- A 4.5 kg acoustic modem, 110 in diameter and 275 tall, has to stand upright on the back of an underwater vehicle's frame.
- Datum: the modem's seat, and the face of the upright frame plate behind it.
- Modem axis 80 mm from that face. It has one M16 stud, 36 long, pointing down, with a nut and then a plug below.
- The frame plate has two M10 threads, 50 either side of the middle and 95 below the seat.
- Allow 5 g in any direction for knocks in handling.
- Flooded, seawater.
- 20 a year, so no tooling.

An angle bent from one sheet does this without welds: a shelf of 145 mm for the modem, and a leg of 130 that hangs down the frame plate, both 160 wide.

A 5 g knock is 220 N. Acting at mid-height of the modem, 232 mm above the screws, it puts 51 N m into the leg there. Across the 138 mm that the holes leave, 5 mm sheet sees 89 MPa, against a yield near 190. A 3 mm sheet would see 248 and bend for good.

The inner bend radius is 7 mm. 5052-H32 takes that; 6061-T6 would be likely to crack. The sheet is laser-cut flat, holes included, then bent and anodised.

The holes are 17 mm for the stud and 11 for the two screws. The shelf runs 65 mm past the stud, so the modem's whole foot has support.

The model, in CadQuery:

```python
"""Modem bracket, drawn upside down: the modem's seat is at z = 0, and z runs down from it, along the leg.

The frame plate's face is at y = 0.
"""

import cadquery as cq

WEBS, WEB_T = (1410, 2225, 3060, 3485, 4320, 4745, 5525), 15  # fore faces
SHEET_T, SHEET_BEND = 5, 7  # bent brackets
MODEM_Y = 2320
MODEM_Z = 560
BRACKET_W, BRACKET_H, BRACKET_L, BRACKET_BOLT = 160, 130, 145, (50, 465)
CLEARANCE = {4: 4.5, 5: 5.5, 6: 6.6, 8: 9, 10: 11, 12: 13.5, 16: 17, 30: 31}
SIDES = (1, -1)  # port, starboard


MODEM_HOLE = (0, MODEM_Y - WEBS[1] - WEB_T)
MODEM_BRACKET_BOLTS = [(side * BRACKET_BOLT[0], MODEM_Z - BRACKET_BOLT[1]) for side in SIDES]


def angle(length, height, width):
    """Bent sheet, its section in the YZ plane: one leg lies along y, the other stands at y = 0."""
    body = (
        cq.Workplane("YZ")
        .polyline([(0, 0), (length, 0), (length, SHEET_T), (SHEET_T, SHEET_T), (SHEET_T, height), (0, height)])
        .close()
        .extrude(width / 2, both=True)
    )
    for at, bend in ((0, SHEET_BEND + SHEET_T), (SHEET_T, SHEET_BEND)):
        body = body.edges("|X").edges(cq.selectors.NearestToPointSelector((0, at, at))).fillet(bend)
    return body


bracket = angle(BRACKET_L, BRACKET_H, BRACKET_W)
bracket = (
    bracket.copyWorkplane(cq.Workplane("XZ"))
    .pushPoints(MODEM_BRACKET_BOLTS)
    .circle(CLEARANCE[10] / 2)
    .cutBlind(-2 * SHEET_T)
)
bracket = (
    bracket.copyWorkplane(cq.Workplane("XY"))
    .pushPoints([MODEM_HOLE])
    .circle(CLEARANCE[16] / 2)
    .cutBlind(2 * SHEET_T)
)

result = bracket
```
